A crane wheel block hangs from its carriage on four M12 studs of class 10.9. This part takes the lower end of one stud and lets it shift across the rail when loose. 40,000 a year.

It lives in a cast aluminium channel (A356-T6) 32 mm wide, 14 high and 85 long, with 2 mm radii along its corners, which it shares with a second one. Measured from the channel's middle, the studs stand at ±27.5 mm. They pass through slots in the roof, 13 wide and 19.5 long, centred at ±26.75.

Tightening pulls the stud up with 33 kN, and the part must then bear on the roof without crushing it. The stud's tip rests on the channel's floor. Before the studs go in, the fitter must always be able to find the thread through the slot.

This is a plain block with one thread, so I saw it from 30 x 12 mm bright flat bar in C45, mill a 1 mm radius on its four long edges, then drill, tap and plate it. Left sharp, those edges would catch in the channel's 2 mm corners before the nut met the roof. The 30 mm width cannot turn in the 32 mm channel, and 12 mm of height gives the M12 stud a full diameter of thread.

The thread sits off centre: 11 mm to the nose, 24 mm to the tail. With the tails facing each other, two nuts cannot come closer than 48 mm, so part of each thread stays in sight under its slot. The short nose lets the stud reach the outer end of its slot.

About 760 mm² bears on the roof, so 33 kN makes 43 N/mm² on average. But the stud pulls about 8 mm off the middle of that area, toward the nose, where the pressure rises to about 105 N/mm², and to some 130 with the stud at the inner end of its slot. A356-T6 yields at about 165 N/mm² or more, so the roof stands it. A 13 mm countersink leads the stud's thread.

The model, in build123d:

```python
"""Sliding nut: origin on the thread's axis, in the face that bears on the roof; y toward the tail and the channel's middle, z up."""

from build123d import *

NUT_NOSE, NUT_TAIL, NUT_W, NUT_T, NUT_R = 11, 24, 30, 12, 1  # two tails meet at a pitch of 48, so no thread leaves its slot
M12 = 12
M12_SINK = 13
DOWN = (Align.CENTER, Align.CENTER, Align.MAX)

with BuildPart() as nut:
    with Locations((0, (NUT_TAIL - NUT_NOSE) / 2)):
        Box(NUT_W, NUT_NOSE + NUT_TAIL, NUT_T, align=DOWN)
    fillet(nut.edges().filter_by(Axis.Y), NUT_R)
    CounterSinkHole(M12 / 2, M12_SINK / 2, counter_sink_angle=90)

result = nut.part
```
